This is the body of a wheel that can also travel sideways: it carries nine free barrel rollers, 34 mm across the middle and 78 mm long, on 8 × 90 mm pins. The pins' middles lie 73 mm from the wheel's axis, and each pin's outer end leans 45° clockwise, seen from outside. Measured from the wheel's middle plane, the hub's cone runs from 104 mm diameter at 42 mm inboard to 95 mm at 16 mm outboard, three 8 mm driving pins on a 118 mm circle stand 8 mm out of its flange, and a 106 mm lock nut presses inward at 34 mm outboard. One roller at a time takes up to 1.9 kN, the drive 43 N m; floors are wet with disinfectant, and the wheel comes off for cleaning. Yearly need: 300.

The rollers reach 90 mm from the axis, so the rim stops at 85 mm, which keeps metal off the floor. The body is turned from 6061-T6, 84 mm wide, and indexed nine times for the pockets.

A pocket is 78.4 mm long, so the roller has 0.2 mm at each end. Its floor lies 55.5 mm from the axis, half a millimetre under the tread. A waist of 110 mm diameter is turned in the middle, which frees each roller where it is widest.

Each pin is pressed into 5.8 mm of metal at either end. With all 1.9 kN on one end, that is 1,900 / (8 × 5.8) = 41 MPa, which the aluminium stands. Notches in the rim let the drill reach the pins' slanting line.

The bore repeats the hub's cone, with 8.2 mm holes for the driving pins and a recess for the nut. Hard anodising guards the pocket ends, where the rollers' bushes rub.

The model, in CadQuery:

```python
"""Left wheel body."""

import cadquery as cq

SIDES = (-1, 1)
TIGHT = 0.02                      # interference of a pressed roller pin

WHEEL_HALF, RIM_D, WAIST_D, WAIST_HALF = 42, 170, 110, 22
ROLLERS = 9
ROLLER_AT = 73
ROLLER_L = 78
ROLLER_PIN = (8, 90)
POCKET = (ROLLER_L + 0.4, 34, 4.5)      # length, width, corner
POCKET_FLOOR, NOTCH = 55.5, (ROLLER_PIN[1] / 2, 18, 67)      # notch: from, width, floor

# turned contours, as (diameter, z)
WHEEL_RIM = [
    (RIM_D - 2, -WHEEL_HALF),
    (RIM_D, -WHEEL_HALF + 1),
    (RIM_D, -WAIST_HALF - 0.5),
    (RIM_D - 1, -WAIST_HALF),
    (WAIST_D, -WAIST_HALF),
    (WAIST_D, WAIST_HALF),
    (RIM_D - 1, WAIST_HALF),
    (RIM_D, WAIST_HALF + 0.5),
    (RIM_D, WHEEL_HALF - 1),
    (RIM_D - 2, WHEEL_HALF),
]
WHEEL_BORE = [
    (105.7, -WHEEL_HALF),
    (104.1 - 0.8 * (104.1 - 95.1) / (16 + WHEEL_HALF), -WHEEL_HALF + 0.8),
    (95.1, 16),
    (95.1, 33.2),
    (96.7, 34),
    (108, 34),
    (108, WHEEL_HALF - 0.8),
    (109.6, WHEEL_HALF),
]


def roller_pocket():
    """For a roller, its pin, and the drill at each end of the pin."""
    start, width, floor = NOTCH
    top = ROLLER_AT + 30
    pocket = (
        cq.Workplane("YZ", origin=(POCKET_FLOOR, 0, 0))
        .rect(POCKET[1], POCKET[0])
        .extrude(top - POCKET_FLOOR)
        .edges("|X")
        .fillet(POCKET[2])
    )
    for s in SIDES:
        notch = (
            cq.Workplane("YZ", origin=(floor, 0, 0))
            .center(0, s * (start + 15))
            .rect(width, 30)
            .extrude(top - floor)
            .edges("|X")
            .fillet(POCKET[2])
        )
        pocket = pocket.union(notch)
    pin = (
        cq.Workplane("XY", origin=(ROLLER_AT, 0, -start))
        .circle((ROLLER_PIN[0] - TIGHT) / 2)
        .extrude(2 * start)
    )
    return pocket.union(pin)


hand = 1

part = (
    cq.Workplane("XZ")
    .polyline([(d / 2, z) for d, z in WHEEL_RIM + WHEEL_BORE[::-1]])
    .close()
    .revolve(360, (0, 0), (0, 1))
)

cutter = roller_pocket().rotate((0, 0, 0), (1, 0, 0), 45 * hand)
for k in range(ROLLERS):
    part = part.cut(cutter.rotate((0, 0, 0), (0, 0, 1), 360 * k / ROLLERS))

drive_pins = (
    cq.Workplane("XY", origin=(0, 0, -50))
    .polarArray(118 / 2, 0, 360, 3)
    .circle(8.2 / 2)
    .extrude(17)
)

result = part.cut(drive_pins)
```
